- Turns a pallet turntable through the outer teeth of its bearing ring.
- Ring: 108 hardened spur teeth, module 3, 20°, 26 mm wide, each thinned by 0.08 mm. Greased.
- Turntable: 60°/s, 250 N m rated, 400 N m peak, both directions.
- Drive: a reducer giving 44 N m and 60 rpm. Its 16 mm shaft is 25 mm long from the shoulder, with a 5 x 5 x 25 mm key sunk 3 mm and an M6 thread in the end.
- The ring's teeth start 0.5 mm above that shoulder. A rotating deck passes 33 mm above it.
- The centre distance may be chosen, but comes from a welded and machined plate.
- 200 a year.

Torque asks for a ratio of at least 250/44 = 5.7, and speed for no more than 360/60 = 6. Eighteen teeth give exactly 6, need no undercut, and put the centres 189 mm apart.

At peak the teeth carry 400/0.162 = 2,470 N. Over 26 mm of width, with a form factor of 0.31, that is about 100 MPa in bending. Each pinion tooth works six times per turn of the table, so the pinion is made of 42CrMo4, hobbed, hardened and ground in the bore.

Each tooth is thinned by 0.25 mm. With the ring's 0.08 mm, the centres may come 0.45 mm too close before the teeth bind. The price is 0.12° of play at the table.

The width matches the ring and stands 1 mm beyond the shaft's end, so an end washer clamps the pinion and not the shaft. Above the broached keyway 13 mm of steel remains below the tooth roots.

The part in CadQuery (millimetres):

```python
"""Pinion."""

import math
import cadquery as cq

LEAD_IN = 0.5
TURN_REDUCER = (62, 120, 50, 70, 6, 4, 16, 14, 25)
PINION_KEY = (5, 5, 25, 3)
MODULE = 3
PINION_TEETH = 18
PINION_W = 26
PINION_THINNED = 0.25


def polar(r, angle):
    return (r * math.cos(math.radians(angle)), r * math.sin(math.radians(angle)))


def gear_outline(teeth, thinned):
    """Involute spur teeth, 20 degrees, the first centred on x."""
    pitch, pressure = MODULE * teeth / 2, math.radians(20)
    base, root, tip = pitch * math.cos(pressure), pitch - 1.25 * MODULE, pitch + MODULE

    def involute(r):
        a = math.acos(min(base / r, 1))
        return math.tan(a) - a

    def half(r):
        return math.degrees((math.pi * MODULE / 2 - thinned) / (2 * pitch) + involute(pitch) - involute(r))

    radii = [base + (tip - base) * f for f in (0, 0.12, 0.35, 0.65, 1)]
    step = 360 / teeth
    outline = cq.Workplane("XY").moveTo(*polar(root, -half(root)))
    for k in range(teeth):
        mid = k * step
        rising = [polar(r, mid - half(r)) for r in radii]
        falling = [polar(r, mid + half(r)) for r in reversed(radii)]
        outline = (
            outline.lineTo(*rising[0])
            .threePointArc(rising[1], rising[2])
            .threePointArc(rising[3], rising[4])
            .threePointArc(polar(tip, mid), falling[0])
            .threePointArc(falling[1], falling[2])
            .threePointArc(falling[3], falling[4])
            .lineTo(*polar(root, mid + half(root)))
            .threePointArc(polar(root, mid + step / 2), polar(root, mid + step - half(root)))
        )
    return outline.close()


def keyway_reach(bore, key):
    return bore / 2 + key[1] - key[3] + 0.3


def keyway(bore, key, length):
    """The cutter of a broached keyway toward +x."""
    return cq.Workplane("XY").box(keyway_reach(bore, key), key[0], length, centered=(False, True, False))


pinion = (
    gear_outline(PINION_TEETH, PINION_THINNED)
    .extrude(PINION_W)
    .faces(">Z")
    .workplane(origin=(0, 0, PINION_W))
    .hole(TURN_REDUCER[6])
    .edges("%CIRCLE")
    .filter(lambda e: e.IsClosed())
    .chamfer(LEAD_IN)
    .cut(keyway(TURN_REDUCER[6], PINION_KEY, PINION_W))
)

result = pinion
```
